Two upright side plates of a lifting carriage stand 1,940 mm apart, inner face to inner face, and this member holds them parallel at the rear. Each plate also carries a long arm; when the chain drive on it stalls, the arm twists its plate inward, in the horizontal plane, with about 130 N·m. Cables run lengthwise along the top of the member. Their clip needs an M4 fixing 1,390 mm from the left plate and 12 mm behind the member's centreline. The carriage moves up and down indoors at about 0.1 m/s. Sixty are required yearly.

The member must resist bending from both ends and stay light, because the carriage lifts it. S235 square tube, 50 × 50 × 2.5 mm, weighs about 7 kg at this length. It is sawn square to 1,940 mm, so its ends set the distance between the plates for welding, and is painted afterwards.

If it took the whole 130 N·m from one arm, the stress would be 130,000 / 6,780 mm³ = 19 MPa. The span matters more than strength: under its own weight it sags only about 0.2 mm.

The clip's M4 thread is tapped straight into the top wall and masked for painting. At 2.5 mm the wall holds over three turns, enough for a cable clip, and saves a welded nut.

The part in build123d (millimetres):

```python
"""Sheet tie, drawn standing on end: the left plate's inner face is z = 0, the member's top looks toward +y and its rear toward +x."""

import math
from functools import cache
from build123d import *

BACK = Vector(0, 1, 0)
FRONT = -BACK
CLIP_REACH = 22  # from its bundle to its screw
SIDE_X = 970
TIE_TUBE = (50, 50, 2.5)
REAR_TIE = (2640, 1835)
TIE_CLIP = (420, REAR_TIE[0] - 10)


def drill_all(holes):
    if holes:
        add([Solid.make_cylinder(d / 2, deep, Plane(start, z_dir=way)) for start, way, d, deep in holes], mode=Mode.SUBTRACT)


def box_tube(section, long, mitres=(0, 0), holes=()):
    """Hollow section along z, long on its axis. A mitre leans an end by its angle as x grows. Holes: start, way, d, depth."""
    wide, high, wall = section
    low, top = (math.tan(math.radians(m)) * (wide / 2 + 0.5) for m in mitres)
    with BuildPart() as tube:
        with BuildSketch(Plane.XY.offset(-wide)):
            RectangleRounded(wide, high, 2 * wall)
            RectangleRounded(wide - 2 * wall, high - 2 * wall, wall, mode=Mode.SUBTRACT)
        extrude(amount=long + 2 * wide)
        with BuildSketch(Plane.XZ):
            edge = wide / 2 + 0.5
            Polygon((-edge, -low), (edge, low), (edge, long + top), (-edge, long - top), align=None)
        extrude(amount=high, both=True, mode=Mode.INTERSECT)
        drill_all(holes)
    return tube.part


@cache
def make_sheet_tie():
    x, y = TIE_CLIP
    return box_tube(TIE_TUBE, 2 * SIDE_X, holes=[((y + CLIP_REACH - REAR_TIE[0], TIE_TUBE[1] / 2, SIDE_X + x), FRONT, 4, 10)])


result = make_sheet_tie()
```
